A fuse link's silver conductor, 0.5 mm thick and with 2.4 mΩ over its free length, is too soft to bear load, so this piece runs beside it and takes the pull: 9 N from a spring for years, and 60 N from a fitter. Both are crimped 7 mm deep into two copper barrels 30 mm apart, where a hexagon 2.5 mm across flats has to close round the pair. It should take under a tenth of the 25 A while the silver is whole, yet burn through within seconds once the silver has melted; it runs hot, and 30,000 a year are needed.

The wire has to be strong when hot and a poor conductor. Nichrome is both. At 0.7 diameter it has 0.385 mm², so 60 N gives 156 MPa; bending near the barrels adds to that, and a pull test must confirm the margin.

Over 30 mm its resistance is about 86 mΩ, 35 times the silver's, so it takes some 3% of the current. Steel wire of the same size would have about 12 mΩ and take a sixth. When the silver goes, all 25 A pass through it and make 54 W in a tenth of a gram, which melts it in a couple of seconds.

It is stock wire, straightened and cut to 44, the free length plus both crimps. Being straight, it comes taut before a slack neighbour does.

The part in build123d (millimetres):

```python
"""Strain wire."""

from build123d import *

FREE_L = 30
STRAIN_D = 0.7
CRIMP_L = 7
WIRE_L = FREE_L + 2 * CRIMP_L
BASE = (Align.CENTER, Align.CENTER, Align.MIN)

with BuildPart() as wire:
    Cylinder(STRAIN_D / 2, WIRE_L, align=BASE)

result = wire.part
```
